A servo motor's shaft turns at 3,000 rpm, passes 19.8 N m at its peak and bears 600 N radially at the middle of its output end; 4,000 are needed a year. From the mounting face, rearward positive, it has a 19 k6 output end from -40 to 0 with a 6 x 32 mm key, a 20 mm lip seal from 2.5 to 9.5 and a 20 mm bearing from 11.5 to 25.5 that locates it, and a laminated core of 25.1 mm bore between two end plates of 25 mm bore, from 51 to 177, whose sheets have a key nose 4.9 mm wide reaching in to a radius of 11.2. Behind these follow a brake hub of 22 mm bore from 200 to 216 with a 6 x 14 mm key, a 17 mm bearing from 235 to 247, and a feedback hub of 12 mm bore from 252 to 265 with a 4 x 10 mm key and an M5 end screw.

The load turns round the shaft, so bending is what matters: 600 N x 38.5 mm at the front bearing gives 31 MPa in the 19.6 mm run-out groove there. C45 bears that with ample room for the notches. I turn it from bar and grind the seats between centres, whose cones open the M6 and M5 end threads. That alone would leave the shaft too soft for the seal: its lip rubs at 3.1 m/s and wants at least 45 HRC, where plain C45 bar has about 200 HB. So I have the 20 mm step induction-hardened to that from 2 to 8, 1 mm deep, before I grind it. The hard band ends 2 mm from the shoulder at 0 and 2.2 mm from the circlip groove, which keeps its edges out of both notches.

A 28 mm collar stops the front bearing on one side and the core's end plate on the other. From there the steps only fall toward the tail, so core, brake hub, rear bearing and feedback hub all go on from the rear. The core's keyway runs out at 200, with its cutter going on to 202.5 just clear of the brake seat, because the sheets' noses would otherwise foul the 24 mm span on their way.

Circlip grooves at 10.2 and 216 hold the front bearing and the brake hub. Run-out grooves, 2 mm wide and only 0.2 mm deep, let the wheel finish the output, bearing and brake seats against their shoulders.

The part in OpenSCAD (millimetres):

```openscad
// Shaft.

$fn = 96;
eps = 0.01;

LEAD_IN = 0.5;
SLIP = 0.04;
// interference of a plain and of a keyed press fit, and what a k6 seat has over its size
PRESS = 0.04;
KEYED_PRESS = 0.03;
K_FIT = 0.01;
PITCH = [[2.5, 0.45], [3, 0.5], [4, 0.7], [5, 0.8], [6, 1]];
FRONT_BEARING = [20, 47, 14, 28.6];  // 6204: bore, outside, width, inner ring
FRONT_BEARING_AT = 11.5;
RETAINER_AT = FRONT_BEARING_AT + FRONT_BEARING[2];
STACK_AT = 54;
STACK_L = 120;
STACK_END = STACK_AT + STACK_L;
CORE_BORE = 25;
CORE_KEY_W = 5;
CORE_KEY_DEPTH = 1.4;
BALANCE_T = 3;
BRAKE_HUB_AT = 200;
BRAKE_HUB_L = 16;
REAR_BEARING = [17, 40, 12, 24.4];  // 6203
REAR_BEARING_AT = 235;
TACHO_HUB_AT = 252;
TACHO_SEAT_L = 13;
SHAFT_D = 19;
SHAFT_L = 40;
COLLAR_D = 28;
SPAN_D = 24;
BRAKE_SEAT_D = 22;
TAIL_D = 12;
TAIL_WASHER_AT = TACHO_HUB_AT + TACHO_SEAT_L;
TAIL_END = TAIL_WASHER_AT - 0.5;
// DIN 332 centre holes: size, depth
NOSE_THREAD = [6, 16];
TAIL_THREAD = [5, 12];
CIRCLIP_GROOVE = 1.3;
CIRCLIP_DEPTH = 0.5;
// width, length, depth, seat, middle
DRIVE_KEY = [6, 32, 3.5, SHAFT_D, -SHAFT_L / 2];
BRAKE_KEY = [6, 14, 3.5, BRAKE_SEAT_D, BRAKE_HUB_AT + BRAKE_HUB_L / 2];
TACHO_KEY = [4, 10, 2.5, TAIL_D, (TACHO_HUB_AT + TAIL_END) / 2];
// run-out for the grinding wheel
RELIEF_GROOVE_W = 2;
RELIEF_GROOVE_DEPTH = 0.2;

// How far a slope at this angle rises over a run: here the height of drill points and centre cones over their radius.
function lean(depth, angle) = depth * tan(angle);

function tap_drill_depth(size, depth) = depth + 3 * lookup(size, PITCH);

// A blind tapped hole that runs down from the origin: centre cone, thread, tap drill and drill point.
module tapped_hole(size, depth) {
    core = (size - lookup(size, PITCH)) / 2;
    drilled = tap_drill_depth(size, depth);
    mouth = size / 2 + LEAD_IN;
    rotate_extrude()
        polygon([
            [0, eps], [mouth, eps], [mouth, 0],
            [size / 2, -lean(LEAD_IN, 60)], [size / 2, -depth],
            [core, -depth], [core, -drilled],
            [0, -drilled - lean(core, 20)]
        ]);
}

module groove(floor_d, at, width) {
    translate([0, 0, at])
        rotate_extrude()
            translate([floor_d / 2, 0])
                square([(COLLAR_D - floor_d) / 2, width]);
}

// A round-ended keyway along the shaft, on its +x side.
module keyway(width, length, depth, seat, middle) {
    translate([seat / 2 - depth, 0, middle])
        rotate([90, 0, 90])
            linear_extrude(2 * depth)
                hull()
                    for (side = [-1, 1])
                        translate([0, side * (length - width) / 2])
                            circle(d = width);
}

// Under the seal's lip, from 2 to 8, the second step is induction-hardened to at least 45 HRC, 1 deep, before grinding
SHAFT_STEPS = [  // diameter, end
    [SHAFT_D + K_FIT, 0],
    [FRONT_BEARING[0] + K_FIT, RETAINER_AT],
    [COLLAR_D, STACK_AT - BALANCE_T],
    [CORE_BORE + PRESS, STACK_END + BALANCE_T + 1],
    [SPAN_D, BRAKE_HUB_AT],
    [BRAKE_SEAT_D + KEYED_PRESS, BRAKE_HUB_AT + BRAKE_HUB_L + CIRCLIP_GROOVE / 2],
    [BRAKE_SEAT_D - SLIP, REAR_BEARING_AT],
    [REAR_BEARING[0] + K_FIT, TACHO_HUB_AT],
    [TAIL_D - SLIP, TAIL_END]
];
SHAFT_RELIEFS = [
    for (g = [
        [SHAFT_D, -RELIEF_GROOVE_W],
        [FRONT_BEARING[0], RETAINER_AT - RELIEF_GROOVE_W],
        [BRAKE_SEAT_D, BRAKE_HUB_AT],
        [REAR_BEARING[0], REAR_BEARING_AT]
    ]) [g[0] - 2 * RELIEF_GROOVE_DEPTH, g[1], RELIEF_GROOVE_W]
];
CIRCLIP_GROOVES = [
    for (g = [
        [FRONT_BEARING[0], FRONT_BEARING_AT - CIRCLIP_GROOVE],
        [BRAKE_SEAT_D, BRAKE_HUB_AT + BRAKE_HUB_L]
    ]) [g[0] - 2 * CIRCLIP_DEPTH, g[1], CIRCLIP_GROOVE]
];
CORE_KEYWAY = [STACK_AT - CORE_KEY_W / 2, BRAKE_HUB_AT + CORE_KEY_W / 2];

// The lead-in on a step of diameter d towards its neighbour.
function lead_in(d, other, most) = min(most, 0.15 * round(max(d - other, 0)));

// The shaft's outline from the drive end to the tail, with a lead-in on each step.
function shaft_profile() = [
    for (k = [0 : len(SHAFT_STEPS) - 1])
        let (
            d = SHAFT_STEPS[k][0],
            r = d / 2,
            start = k == 0 ? -SHAFT_L : SHAFT_STEPS[k - 1][1],
            end = SHAFT_STEPS[k][1],
            before = k == 0 ? 0 : SHAFT_STEPS[k - 1][0],
            after = k == len(SHAFT_STEPS) - 1 ? 0 : SHAFT_STEPS[k + 1][0],
            most = LEAD_IN * (k == 0 ? 2 : 1),
            front = lead_in(d, before, most),
            rear = lead_in(d, after, most)
        )
        each concat(
            front > 0 ? [[r - front, start], [r, start + front]] : [[r, start]],
            // a step too small for a lead-in slopes down to the next one
            rear > 0 ? [[r, end - rear], [r - rear, end]] : [[r, end - max(d - after, 0) / 2]]
        )
];

difference() {
    rotate_extrude()
        polygon(concat([[0, -SHAFT_L]], shaft_profile(), [[0, TAIL_END]]));

    for (g = concat(SHAFT_RELIEFS, CIRCLIP_GROOVES))
        groove(g[0], g[1], g[2]);

    for (key = [DRIVE_KEY, BRAKE_KEY, TACHO_KEY])
        keyway(key[0], key[1], key[2], key[3], key[4]);
    keyway(CORE_KEY_W, CORE_KEYWAY[1] - CORE_KEYWAY[0], CORE_KEY_DEPTH, CORE_BORE,
           (CORE_KEYWAY[0] + CORE_KEYWAY[1]) / 2);

    translate([0, 0, -SHAFT_L])
        rotate([180, 0, 0])
            tapped_hole(NOSE_THREAD[0], NOSE_THREAD[1]);
    translate([0, 0, TAIL_END])
        tapped_hole(TAIL_THREAD[0], TAIL_THREAD[1]);
}
```
